A toy robot carries a cluster of three bright metallic exhaust pipes on the left of its back, purely for looks. Measured from the mid-plane (x), the axle (y to the rear) and the floor (z), the body offers two round posts at x 24, z 35 and z 16.4, 5.1 mm across at their tips, which end at y 41.5 and y 38. The body's curved skin behind the pipes lies at about y 36 by the upper post and y 30 by the lower. The backpack's side at x 19.4 and the tyre's face at x 35.3 limit the width. It must stay on through a 0.9 m drop and a child's handling, indoors. The yearly need is 200,000.

Three separate pipes would need three positions held and three fittings, so they are one piece, joined by webs about 1.7 mm thick at the body's skin and 1.8 mm at the bands. Two posts fix its place and angle; the middle pipe needs none.

ABS is chosen because it moulds cleanly and takes chrome plating. The pipes are hollow, with walls of about 1.1 to 1.5 mm and 1.4 mm ends, since thick ends would sink and the bright finish would show it. The bores are 5.2 mm at their ends, 0.1 mm over the posts, which leaves room for glue.

Each pipe is widest at a raised band 8.2 mm across, 3 mm from its tip, so the mould can part there and the line is lost in the band. The inner ends follow the body's skin with a gap of 0.08 mm. The tips step back from y 44 to y 40.5 going down.

The part in CadQuery (millimetres):

```python
"""Left exhaust."""

import math
import cadquery as cq

DRAFT = 0.6                                    # degrees, on bosses and ribs
SLOPE = math.tan(math.radians(DRAFT))
BODY_X = 33.3
BACK_ROWS = [
    (2.2, BODY_X, 33.1, 6.5, 28.5, 8, 20, 11, 12), (6, BODY_X, 33, 15, 28.5, 17.5, 20, 21, 22),
    (12, BODY_X, 32.9, 21.5, 28.5, 24.5, 20, 28.5, 30), (20, BODY_X, 32.8, 26, 28.8, 29.5, 20, 34.5, 36),
    (28, BODY_X, 32.8, 27.8, 29, 32, 20, 37.5, 39.3), (35, BODY_X, 32.8, 28.3, 29, 33, 20, 38.8, 40.6),
    (41, BODY_X, 32.8, 28.3, 29, 33.3, 20, 39.4, 41.1), (46, BODY_X, 32.8, 28, 29, 33.4, 20, 39.6, 41.3),
    (51, 33, 32.5, 27.6, 28.7, 33.5, 20, 39.8, 41.4), (56, 31.6, 31.1, 27, 28, 33.6, 20, 39.9, 41.5),
    (61, 29.9, 29.4, 26.6, 26.9, 33.7, 20, 40, 41.5), (65, 28.8, 28.3, 26.3, 26.1, 33.8, 19.6, 40, 41.5),
    (73, 27.6, 27.1, 25.6, 25, 33.6, 19, 39.8, 41.3)]
PIPE_X, PIPE_D, PIPES = 24, 8, [(35, 44), (25.7, 43), (16.4, 40.5)]          # z, and y of the tip
PIPE_BORE, PIPE_BAND = 5.2, 3


def eased(rows, count):
    """Rows at even steps, on curves that pass through the given ones and never overshoot them."""
    steps = [math.hypot(b[0] - a[0], max(abs(v - u) for u, v in zip(a[1:], b[1:]))) for a, b in zip(rows, rows[1:])]
    rates = [[(v - u) / h for u, v in zip(a, b)] for a, b, h in zip(rows, rows[1:], steps)]
    slopes = [rates[0], *([2 * p * q / (p + q) if p * q > 0 else 0 for p, q in zip(a, b)] for a, b in zip(rates, rates[1:])), rates[-1]]
    out = []
    for i in range(count):
        s, k = i * sum(steps) / (count - 1), 0
        while k < len(steps) - 1 and s > steps[k]:
            s, k = s - steps[k], k + 1
        t, h = s / steps[k], steps[k]
        out.append([(1 + 2 * t) * (1 - t) ** 2 * a + t * (1 - t) ** 2 * h * p + t * t * (3 - 2 * t) * b + t * t * (t - 1) * h * q
                    for a, b, p, q in zip(rows[k], rows[k + 1], slopes[k], slopes[k + 1])])
    return out


def sunk(net, depth):
    """Sections (level, anticlockwise corners) moved into their solid by depth, square to its skin."""
    out = []
    for k, (level, points) in enumerate(net):
        (h0, below), (h1, above) = net[max(k - 1, 0)], net[min(k + 1, len(net) - 1)]
        sides = [(b - a).normalized().cross(cq.Vector(0, 0, 1)) for a, b in zip(points, points[1:] + points[:1])]
        mitres = [(a + b) / (1 + a.dot(b)) for a, b in zip(sides[-1:] + sides, sides)]
        slopes = [m.normalized().dot(b - a) / (h1 - h0) for m, a, b in zip(mitres, below, above)]
        mean = sum(slopes) / len(slopes)
        lift = depth * mean / math.hypot(1, mean)
        out.append((level + lift, [p - m * (depth * math.hypot(1, s) - s * lift) for p, m, s in zip(points, mitres, slopes)]))
    return out


def curve(corners):
    """The smooth curve that a polygon guides."""
    p, spans = corners, len(corners) - 3
    # where the cubic B-spline with these poles passes its knots
    knots = [(a + b * 4 + c) / 6 for a, b, c in zip(p[1:-3], p[2:-2], p[3:-1])]
    knots[0] = (p[1] * 3 + p[2] * 7 + p[3] * 2) / 12
    knots[-1] = (p[-2] * 3 + p[-3] * 7 + p[-4] * 2) / 12
    return cq.Edge.makeSpline(
        [p[0], *knots, p[-1]],
        tangents=[(p[1] - p[0]) * (3 * spans), (p[-1] - p[-2]) * (3 * spans)],
        parameters=[k / spans for k in range(spans + 1)],
        scale=False,
    )


def torso_corners(row):
    z, half, *pairs, middle = row
    right = [(half, -20), (half, 0), *zip(pairs[::2], pairs[1::2]), (0.4 * pairs[4], middle)]
    return z, [cq.Vector(*p) for p in right + [(-x, y) for x, y in right[::-1]]]


def torso_curve(z, corners):
    seam, edge, valley, corner, middle = corners[1:6]
    seam, edge = cq.Vector(seam.x, 0), cq.Vector(min(edge.x, seam.x - 0.2 - 0.008 * edge.y), edge.y)      # the sides keep their draft
    right = [seam, (seam + edge) / 2, seam + (edge - seam) * 0.9, edge, edge + (valley - edge) * 0.35, valley, corner, middle]
    return curve([cq.Vector(p.x, p.y, z) for p in right] + [cq.Vector(-p.x, p.y, z) for p in right[::-1]])


def torso(depth=0.0):
    """Drum and torso behind the seam, sunk by depth."""
    net = [torso_corners(row) for row in eased(BACK_ROWS, 16)]
    lines = [torso_curve(z, corners) for z, corners in sunk(net, depth)]
    return cq.Solid.makeLoft([
        cq.Wire.assembleEdges([line, cq.Edge.makeLine(line.endPoint(), line.startPoint())]) for line in lines])


def make_exhaust():
    exhaust = cq.Workplane("XY")
    for z, tip in PIPES:
        band, r = tip - PIPE_BAND, PIPE_D / 2
        outline = [(0, 20), (r - 0.15 - SLOPE * (band - 21), 20), (r - 0.15, band - 0.8), (r + 0.1, band - 0.6), (r + 0.1, band + 0.4), (r - 0.2, band + 0.6), (r - 0.25, tip - 0.6), (r - 0.8, tip), (0, tip)]
        pipe = (
            cq.Workplane("XY", origin=(PIPE_X, 0, z))
            .polyline(outline).close()
            .revolve(360, (0, 0, 0), (0, 1, 0))
        )
        exhaust = exhaust.union(pipe)

    for (upper, tip), (lower, _) in zip(PIPES, PIPES[1:]):
        length, height = tip - PIPE_BAND - 20, upper - lower - 6
        more = 2 * SLOPE * length
        rib = (
            cq.Workplane("XZ", origin=(PIPE_X, 20, (upper + lower) / 2))
            .rect(1.4, height)
            .workplane(offset=-length)
            .rect(1.4 + more, height + more)
            .loft(ruled=True)
        )
        exhaust = exhaust.union(rib)

    exhaust = exhaust.cut(cq.Workplane(obj=torso(-0.08)))

    for z, tip in PIPES:
        length = tip - 1.4 - 19
        bore = cq.Solid.makeCone(
            PIPE_BORE / 2, PIPE_BORE / 2 + SLOPE * length, length,
            cq.Vector(PIPE_X, tip - 1.4, z), cq.Vector(0, -1, 0))
        exhaust = exhaust.cut(cq.Workplane(obj=bore))
    return exhaust


result = make_exhaust()
```
